A link is needed between a small servo and the jaw of an animatronic mouth; there is one in the product.

- At one end it turns in a 1.2 mm hole in the servo's horn, which is 1.5 mm thick.
- At the other it turns in a 1.3 mm hole in a lever on the jaw, 2 mm thick and countersunk at both faces.
- Horn and lever lie in the same plane, and the two holes must stay 16 mm apart.
- The horn swings about 33° while the jaw opens by 15°, up to four times a second.
- A stalled servo pushes or pulls with up to 17.6 N.
- It is fitted by hand while the horn is off its shaft, and must then stay in.

Bent wire needs no clevis, pin or clip at this size. A Z-bend at each end makes both the pivot and the hook that keeps it in: the wire goes through the hole, then turns away again on the far side.

The wire is 1 mm thick, to run in the 1.2 and 1.3 mm holes. The two pivots are 16 mm apart. Each has 2 mm of straight wire between bends of 2 mm radius, enough to span the horn or the lever, and a 2 mm straight tail beyond.

The bends put the shank 3 mm to one side of the pull, and that sets the stress: 17.6 x 3 = 53 N mm, over a section modulus of 0.098 mm³, gives 540 MPa. Soft wire would bend open; music wire, at about 2,000 MPa, has ample reserve.

All four bends are right angles in one plane, so the piece can be checked flat on a drawing.

The model, in build123d:

```python
"""Jaw rod. Wire with a Z-bend at each end; its two pins lie along y"""

from build123d import *

ROD_D, ROD_PINS, ROD_BEND, ROD_CROSS, ROD_END = 1, 16, 2, 2, 2  # music wire: the stalled servo bends it with 540 MPa
ROD_SIDE = ROD_CROSS / 2 + ROD_BEND
ROD_CORNERS = [(-ROD_BEND - ROD_END, -ROD_SIDE), (0, -ROD_SIDE), (0, ROD_SIDE), (ROD_PINS, ROD_SIDE), (ROD_PINS, -ROD_SIDE), (ROD_PINS + ROD_BEND + ROD_END, -ROD_SIDE)]

with BuildPart() as rod:
    with BuildLine() as path:
        FilletPolyline(*ROD_CORNERS, radius=ROD_BEND)
    with BuildSketch(Plane(ROD_CORNERS[0], z_dir=(1, 0, 0))):
        Circle(ROD_D / 2)
    sweep(path=path.wire())

result = rod.part
```
